Design the board under a treadmill's belt. Datum: the rear roller's axis, on the machine's centre line.

The rollers are 50.8 mm in diameter, the front one 1,540 mm ahead. The 508 mm belt returns underneath, 50.8 mm below the rollers' tops. Eight rubber isolators, 40 mm across with M8 threads, stand at 339 mm either side and 110, 615, 1,235 and 1,459 mm forward; their height will be set to suit the board. Frame gussets leave 731 mm of width. A 76 mm pulley and its hub on the front roller fill the space from 287 to 326 mm left of centre.

A thin sliding face will be glued on top. A 159 kg runner lands with up to 3,900 N. Bolts must not stand proud. Sweat may drip on it. 2,000 a year.

MDF is flat, cheap to rout in one setting and takes glue well. Thickness follows from a landing between the isolators. Across 678 mm, 3,900 N gives 661 N·m; a strip 620 mm wide and 25 mm thick sees 10 MPa. At 18 mm it would see 20 MPa, about MDF's strength.

The board is 726 x 1,467 mm and clears the gussets by nearly 3 mm a side. Its last 22 mm at the front narrows to 568 mm, so that it can reach close to the roller without meeting the pulley.

The eight 9 mm holes have recesses 20 mm across and 9.1 mm deep, which sink bolt head and washer about 3 mm below the surface and leave 15.9 mm of board under them. The hole centres are 24 mm in from the long edges. Top edges are rounded by 4 mm, and the cut edges are sealed with paint.

CAD program (OpenSCAD, mm):

```openscad
// Platform. x to the right, y forward, z up from the board's underside; the rear roller's axis is at y = 85.

$fn = 96;
eps = 0.01;

SIDES = [1, -1]; // right, left
DECK_W = 726;
DECK_REAR = 125;
DECK_FRONT = 1592;
DECK_T = 25;
DECK_CORNER = 10;
DECK_EDGE = 4;
DECK_NOSE = [568, 22];
DECK_BOLT_HOLE = 9;
DECK_SINK = [20, 9.1]; // diameter, depth
ISOLATOR_X = 339;
ISOLATOR_Y = [195, 700, 1320, 1544];

spots = [for (s = SIDES, y = ISOLATOR_Y) [s * ISOLATOR_X, y]];

// Outline inset by d, counterclockwise; outer corners tighten and inner ones widen.
function outline(d) =
    let (
        steps = $fn / 4,
        r = DECK_CORNER,
        side = DECK_W / 2 - r,
        nose = DECK_NOSE[0] / 2,
        shoulder = DECK_FRONT - DECK_NOSE[1],
        // arc centre x, y, start angle, turn (1 outer, -1 inner)
        corners = [
            [side, DECK_REAR + r, -90, 1],
            [side, shoulder - r, 0, 1],
            [nose + r, shoulder + r, 270, -1],
            [nose - r, DECK_FRONT - r, 0, 1],
            [-nose + r, DECK_FRONT - r, 90, 1],
            [-nose - r, shoulder + r, 0, -1],
            [-side, shoulder - r, 90, 1],
            [-side, DECK_REAR + r, 180, 1]
        ]
    )
    [for (c = corners, i = [0 : steps])
        let (a = c[2] + c[3] * 90 * i / steps)
        [c[0], c[1]] + (r - c[3] * d) * [cos(a), sin(a)]];

// Board with rounded corners and a rounded top edge
module board() {
    steps = $fn / 4;
    // inset and height of each level
    levels = concat(
        [[0, 0]],
        [for (i = [0 : steps])
            let (a = 90 * i / steps)
            [DECK_EDGE * (1 - cos(a)), DECK_T - DECK_EDGE + DECK_EDGE * sin(a)]]
    );
    n = len(outline(0));
    top = len(levels) - 1;

    polyhedron(
        points = [for (l = levels) for (p = outline(l[0])) [p[0], p[1], l[1]]],
        faces = concat(
            [[for (i = [0 : n - 1]) i]],
            [[for (i = [n - 1 : -1 : 0]) top * n + i]],
            [for (k = [0 : top - 1], i = [0 : n - 1])
                [k * n + i, (k + 1) * n + i, (k + 1) * n + (i + 1) % n]],
            [for (k = [0 : top - 1], i = [0 : n - 1])
                [k * n + i, (k + 1) * n + (i + 1) % n, k * n + (i + 1) % n]]
        ),
        convexity = 4
    );
}

module bolt_hole() {
    translate([0, 0, -eps])
        cylinder(d = DECK_BOLT_HOLE, h = DECK_T + 2 * eps);
    translate([0, 0, DECK_T - DECK_SINK[1]])
        cylinder(d = DECK_SINK[0], h = DECK_SINK[1] + eps);
}

module deck() {
    difference() {
        board();
        for (p = spots)
            translate(p) bolt_hole();
    }
}

deck();
```
